Crane hooks lift a 500 kg test weight by a round bar sunk in its top, and this part closes the box around that place. The box is 1,220 × 620 mm between its walls. In its middle a well, 500 × 350 inside, hangs below this part, with 15 mm walls joined to it. The bar, 40 mm thick and 350 long, lies across the well with its axis 28 mm below the weight's top face. It is let in from above after one long well wall is in place, then welded between both. The part passes the whole lifting force, 4.9 kN, from the well to the outer walls, and should weigh about 91 kg. The yearly number is 240.

The bar has to pass the opening before it is welded, and it reaches into this plate's own thickness. The opening is therefore 351 mm wide, 0.5 mm more than the bar at each end, while its length matches the well's 500.

Outside, the plate fills the box at 1,220 × 620 mm. With the opening out, 91 kg calls for 20 mm of S235. It is laser-cut and welded to walls and well.

In a lift, each long side of the well pulls on a strip about 135 mm wide. Held at both edges, it sees 2,450 × 0.135 / 2 = 165 N m over a 500 mm length, 33,300 mm³: 5 MPa. Mass sets the thickness, and strength follows.

The upper rim of the opening is where hands guide the hook, so that edge is rounded to 0.25 mm. The outer edges are welded and stay square.

CAD program (build123d, mm):

```python
"""Weight top."""

from build123d import *

EDGE_BREAK = 0.25  # radius or chamfer on the cut edges that a hand meets, where a piece is too large to tumble
WEIGHT, WEIGHT_WALL, WEIGHT_LID = (1250, 650, 520), 15, 20
WELL = (500, 350, 220)
LIFT_GAP = 0.5  # between each end of the bar and the top's opening; the well's sides are clamped against the bar and welded
BASE = (Align.CENTER, Align.CENTER, Align.MIN)
CUT = Mode.SUBTRACT
WEIGHT_IN = (WEIGHT[0] - 2 * WEIGHT_WALL, WEIGHT[1] - 2 * WEIGHT_WALL)
broken = True

with BuildPart() as top:
    Box(*WEIGHT_IN, WEIGHT_LID, align=BASE)
    Box(WELL[0], WELL[1] + 2 * LIFT_GAP, WEIGHT_LID, align=BASE, mode=CUT)
    if broken:
        fillet(top.faces().sort_by(Axis.Z)[-1].inner_wires()[0].edges(), EDGE_BREAK)

result = top.part
```
